In the front suspension of a driverless parcel vehicle, the stud of a ball joint has to be held without play in a steel plate only 8 mm thick, which is too thin to grip it; the part that makes up the difference is needed 200 times a year. Taking the plate's underside as zero, the plate has an 18 mm hole, the ball's centre is 12.8 mm below, and the stud is 14 mm thick at zero and tapers 1:8 to 12 mm at 16 mm up, where an M10 thread takes a 20 mm washer and a nut tightened to 30 N·m. Hard braking pushes the ball sideways with 2,060 N, in salt and spray.

The stud needs its full 16 mm of taper, twice what the plate offers. I turn a stepped ring from S355, which welds well to the plate.

Its lower 8 mm is a spigot of 17.96 mm that fits the hole and ends flush below. The plate backs it there, so a wall of 2 mm beside the taper is enough. Above the plate it widens to a 24 mm collar, which gives the 20 mm washer a full seat. A 2 mm bevel under the collar makes room for the weld, and a second weld closes the underside.

Braking tilts the stud in its seat with 2,060 N x 20.8 mm = 43 N·m about mid-length. Over 16 mm that presses the bore with up to about 87 MPa, well below yield.

Welding would pull a finished taper out of shape, so it is cut afterwards.

CAD program (FreeCAD, mm):

```python
"""Taper seat. Welded into the knuckle from both sides; the taper is cut afterwards."""

import FreeCAD as App
import Part
from FreeCAD import Vector

KNUCKLE_T = 8
TAPER_D, TAPER_L, TAPER_SEAT_D, TAPER_SPIGOT_D = (14, 12), 16, 24, 18  # the lower ball stud's 1:8 taper, and its seat


def taper_seat_profile():
    """From the underside of the knuckle's flange: the spigot, and the collar with a bevel for its weld."""
    spigot, r = TAPER_SPIGOT_D / 2 - 0.02, TAPER_SEAT_D / 2
    return [(spigot - 0.5, 0), (spigot, 0.5), (spigot, KNUCKLE_T), (r - 2, KNUCKLE_T), (r, KNUCKLE_T + 2), (r, TAPER_L)]


profile = [(TAPER_D[0] / 2, 0), *taper_seat_profile(), (TAPER_D[1] / 2, TAPER_L)]

points = [Vector(x, 0, z) for x, z in profile]
face = Part.Face(Part.makePolygon(points + [points[0]]))

result = face.revolve(Vector(0, 0, 0), Vector(0, 0, 1), 360)
Part.show(result)
```
